This is the top plate of a small open box. It carries a pedalling figure, its gearbox and a solar module. Datum: plate centre; x along, y across.

- Long walls: 3 mm thick, outer faces at y = ±32.5; fingers 10 × 3 mm at x = ±13.75 and ±41.25.
- End walls: 3 mm thick, centred at x = ±61.5; one 10 mm tab each at y = 0.
- Figure: two tenons 7 × 3 mm, 3 mm deep, at x = ±49.5, y = −15.6.
- Gearbox with motor: 29.2 mm wide about x = −10, from y = −16.2 to 3.2; a 6 mm bearing projects 0.7 mm further. Its front must be located at y = −16.2. M2 screws at x = −28.75 and 8.75, y = −10.2.
- Module: 118 × 27 mm, centred at y = 17.3, on pads 20 × 18 mm at x = ±44. Clips 6 × 3 mm hang below it, near x = ±22.
- Plan at most 150 × 75 mm.
- Load 1 N; indoors; 5,000 a year.

Every neighbour meets this plate through a flat outline, so it is laser-cut from 3 mm birch plywood. The sheet matches the depth of the tenons.

The plate is 130 × 65 mm: flush with the long walls and 2 mm past the end walls, which leaves wood outside their tab slots. Finger notches and tab slots have 0.15 mm of play for glue.

The figure's slots are 8 mm long for 7 mm tenons, so it can shift a little along x, but only 3.15 mm wide, which limits its lean until the glue sets.

The gearbox opening is 30 × 19.6 mm. Its edge at y = −16.2 is the locating face, and the 0.2 mm of play lies behind the motor. A notch 7 mm wide and 0.8 mm deep clears the bearing. The screws get 2.4 mm holes, which leave 2.55 mm of wood beside the opening.

One window, 59 × 12 mm, takes both clips and the wires, and ends 4.5 mm short of the pads.

CAD program (CadQuery, mm):

```python
"""Deck."""

import cadquery as cq

PLY = 3  # birch plywood of this plate, the walls and the figure's tenons
SLOT_PLAY = 0.15  # a glued tab in its slot
DECK_L = 130
DECK_W = 65
WALL_L = 126
END_WALL_X = (WALL_L - PLY) / 2
TAB, FINGERS, FINGER_PITCH = 10, 4, 27.5
OPENING_L, OPENING_FROM_REAR = 30, 40
OPENING_PLAY = 0.2  # behind the motor; the opening's other long edge locates the gearbox and bears on its cover
BEARING_NOTCH = 7, 0.8  # room for the motor's rear bearing
WINDOW_L, WINDOW_W = 59, 12  # under the module, for its clamping eyes
FOOT_SLOT = 8
WHEEL_FACE = 1.2
WHEEL_GAP = 0.5
GEAR_FLOAT, THRUST_PAD = 0.1, 0.2  # play at each end of a twin gear, and the pad that keeps the lower one off the floor
GEAR_LEVEL = WHEEL_FACE + WHEEL_GAP  # the upper twin gear runs so much nearer the cover
TWIN_FACE = WHEEL_FACE + GEAR_LEVEL
MOTOR_L = 12.3
FLOOR = 1
COVER_T = 1.1
TWIN_LEVEL = FLOOR + THRUST_PAD + GEAR_FLOAT  # of the lower twin gear's back
COVER_SEAT = TWIN_LEVEL + GEAR_LEVEL + TWIN_FACE + GEAR_FLOAT
CASING_RIM = COVER_SEAT + COVER_T
SCREW_SPAN, SCREW_HOLE, SCREW_LEVEL = 37.5, 2.4, 1.1  # M2 clearance holes
OPENING_W = CASING_RIM + MOTOR_L + OPENING_PLAY
GEARBOX_X = -DECK_L / 2 + OPENING_FROM_REAR + OPENING_L / 2
GEARBOX_FRONT_Y = -16.2
MOTOR_Y = GEARBOX_FRONT_Y + CASING_RIM
SCREW_SPOTS = [(GEARBOX_X + way * SCREW_SPAN / 2, MOTOR_Y - SCREW_LEVEL) for way in (-1, 1)]
FRAME_Y = -15.6
WHEELBASE = 99
PANEL_Y = 17.3

deck = (
    cq.Workplane("XY")
    .rect(DECK_L, DECK_W)
    .extrude(PLY)
    .rarray(FINGER_PITCH, DECK_W - PLY, FINGERS, 2)
    .rect(TAB + SLOT_PLAY, PLY)
    .cutBlind(PLY)
    .rarray(2 * END_WALL_X, 1, 2, 1)
    .rect(PLY + SLOT_PLAY, TAB + SLOT_PLAY)
    .cutBlind(PLY)
    .pushPoints([(-WHEELBASE / 2, FRAME_Y), (WHEELBASE / 2, FRAME_Y)])
    .rect(FOOT_SLOT, PLY + SLOT_PLAY)
    .cutBlind(PLY)
    .pushPoints([(GEARBOX_X, GEARBOX_FRONT_Y)])
    .rect(OPENING_L, OPENING_W, centered=(True, False))
    .cutBlind(PLY)
    .pushPoints([(GEARBOX_X, GEARBOX_FRONT_Y)])
    .rect(BEARING_NOTCH[0], OPENING_W + BEARING_NOTCH[1], centered=(True, False))
    .cutBlind(PLY)
    .pushPoints([(0, PANEL_Y)])
    .rect(WINDOW_L, WINDOW_W)
    .cutBlind(PLY)
    .pushPoints(SCREW_SPOTS)
    .circle(SCREW_HOLE / 2)
    .cutBlind(PLY)
)

result = deck
```
